Design the side plate of a lifting column that carries a robot arm. A column has one on each side; 100 a year.

Heights z are from the floor with the lift down, y from the column's middle, x from its centre plane. Inside, at x = 94, it joins the arm's table (M6 threads at y = ±32, ±65, z = 467) and the screw's nut plate (M6 at y = ±65, z = 193.5). Outside it carries a 408 mm profile rail at y = 0, with seven M5 screws 60 mm apart, centred on z = 312. The rail's carriages are 28 mm high and fixed to a wall at x = 140, with at least 2 mm left for a shim.

Sheet covers lap its outer edges from |y| = 72, with M4 screws at y = ±80, z = 230 and 430. A felt wiper rubs past 0.3 mm from the outer face at z = 508 to 511. A lid rests on top at z = 520, with M5 screws at y = ±55, 7.5 mm from the inner face. On both sides of the column an M6 buffer stud sits at y = −56, z = 136.

Each plate takes 100 N m of bending over a 300 mm stroke.

The rail is only as straight as this plate, so I use flat 6061 tooling plate, laser-cut and then drilled and tapped in a jig. No face needs milling.

Between x = 94 and the wall there are 46 mm. The carriage takes 28 and the plate 15, which leaves 3 mm for the shim. The plate is 180 mm wide and runs from z = 108, the rail's lower end, to the lid at 520. Bending gives about 100,000 / (162 × 15² / 6) = 16 MPa beside the holes for the rail and the nut plate.

The table's screws travel past the felt, so their heads are countersunk 0.2 mm below the face. The nut plate's screws are sunk too. The lid's M5 threads go 13 mm into the top edge.

The buffer stud would make a left and a right plate. A thread at both y = −56 and +56 lets one piece serve either side, and one thread stays empty.

The part in build123d (millimetres):

```python
"""Lift cheek. Here x is the brief's y, reversed on the left plate; y is the height z, and z runs outward from the inner face.
ARM_Y and LIFT_STOP_Y count from the robot's middle, which puts the column's middle at 100."""

import math
from functools import cache
from build123d import *

LID_Z = 520
ARM_Y = 100
CHEEK_T = 15
CHEEK_W = 180
CHEEK_LOW = 108
TABLE_TOP, TABLE_T = 477, 20
COLUMN_SCREW_Y = 80
COLUMN_SCREWS_Z = (230, 430)
TABLE_SCREWS, NUT_PLATE_SCREWS, LID_SCREWS = (-65, -32, 32, 65), (-65, 65), (-55, 55)  # along y from the arm
RAIL_L = 408
RAIL_PITCH = 60
RAIL_SCREWS = 7
LIFT_STOP_Y = 44
LIFT_BUFFER_Z = 136
NUT_PLATE_Z = 186
NUT_PLATE_T = 15
PITCH = {2: 0.4, 3: 0.5, 4: 0.7, 5: 0.8, 6: 1, 8: 1.25, 16: 2}
CLEAR = {2: 2.4, 3: 3.4, 4: 4.5, 5: 5.5, 6: 6.6, 8: 9}
SUNK_HEAD = 2.24  # ISO 10642 head, in diameters
UP = (0, 0, 1)


def aim(point, way, x=None):
    """A place whose z points along way: out of a hole, or toward a screw's head."""
    return Location(Plane(origin=point, z_dir=way, x_dir=x))


def spots(points, z, way=UP):
    return [aim((x, y, z), way) for x, y in points]


def chamfered(points):
    """An outline in which a third number breaks that corner by so much."""
    out = []
    for before, here, after in zip([points[-1], *points], points, [*points[1:], points[0]]):
        if len(here) == 2:
            out.append(here)
            continue
        for other in (before, after):
            share = here[2] / math.dist(here[:2], other[:2])
            out.append((here[0] + (other[0] - here[0]) * share, here[1] + (other[1] - here[1]) * share))
    return out


def outline(points, plane=Plane.XY, radius=0):
    with BuildSketch(plane) as sketch:
        with BuildLine():
            Polyline(*chamfered(points), close=True)
        make_face()
        if radius:
            fillet(sketch.vertices(), radius)
    return sketch.sketch


def turned(profile):
    """The solid of a half section of radii and heights."""
    with BuildPart() as part:
        revolve(outline(profile, Plane.XZ), Axis.Z)
    return part.part


def core_size(m):
    return round(round((m - PITCH[m]) * 20) / 20, 2)


@cache
def tapped(m, deep):
    """A blind thread, with the drilled hole under it."""
    r, floor = core_size(m) / 2, deep + 3 * PITCH[m]
    return turned([(0, 0), (m / 2, 0), (m / 2, -deep), (r, -deep), (r, -floor), (0, -floor - 0.6 * r)])


@cache
def countersunk(m, deep, below=0):
    head, r = SUNK_HEAD * m / 2 + below, CLEAR[m] / 2
    return turned([(0, 0), (head, 0), (r, r - head), (r, -deep), (0, -deep)])


def drill(tool, places):
    with Locations(*places):
        add(tool, mode=Mode.SUBTRACT)


def holes(d, points):
    with Locations(*points):
        Circle(d / 2, mode=Mode.SUBTRACT)


def mirrored(half):
    """An outline that is the same on both sides of x = 0."""
    return half + [(-p[0], *p[1:]) for p in reversed(half)]


RAIL_HOLES_Z = [CHEEK_LOW + RAIL_L / 2 + (k - (RAIL_SCREWS - 1) / 2) * RAIL_PITCH for k in range(RAIL_SCREWS)]
CHEEK_BOLTS = [(y, TABLE_TOP - TABLE_T / 2) for y in TABLE_SCREWS] + [(y, NUT_PLATE_Z + NUT_PLATE_T / 2) for y in NUT_PLATE_SCREWS]
CHEEK_BUFFERS = [(side * (LIFT_STOP_Y - ARM_Y), LIFT_BUFFER_Z) for side in (-1, 1)]  # one for the left cheek, one for the right
COLUMN_SCREWS = [(side * COLUMN_SCREW_Y, z) for side in (-1, 1) for z in COLUMN_SCREWS_Z]

with BuildPart() as cheek:
    with BuildSketch():
        add(outline(mirrored([(CHEEK_W / 2, CHEEK_LOW), (CHEEK_W / 2, LID_Z)]), radius=4))
        holes(4, COLUMN_SCREWS)
        holes(5, [(0, z) for z in RAIL_HOLES_Z])
        holes(6, CHEEK_BUFFERS)
    extrude(amount=CHEEK_T)
    drill(countersunk(6, CHEEK_T, 0.2), spots(CHEEK_BOLTS, CHEEK_T))
    drill(tapped(5, 13), [aim((y, LID_Z, CHEEK_T / 2), (0, 1, 0)) for y in LID_SCREWS])

result = cheek.part
```
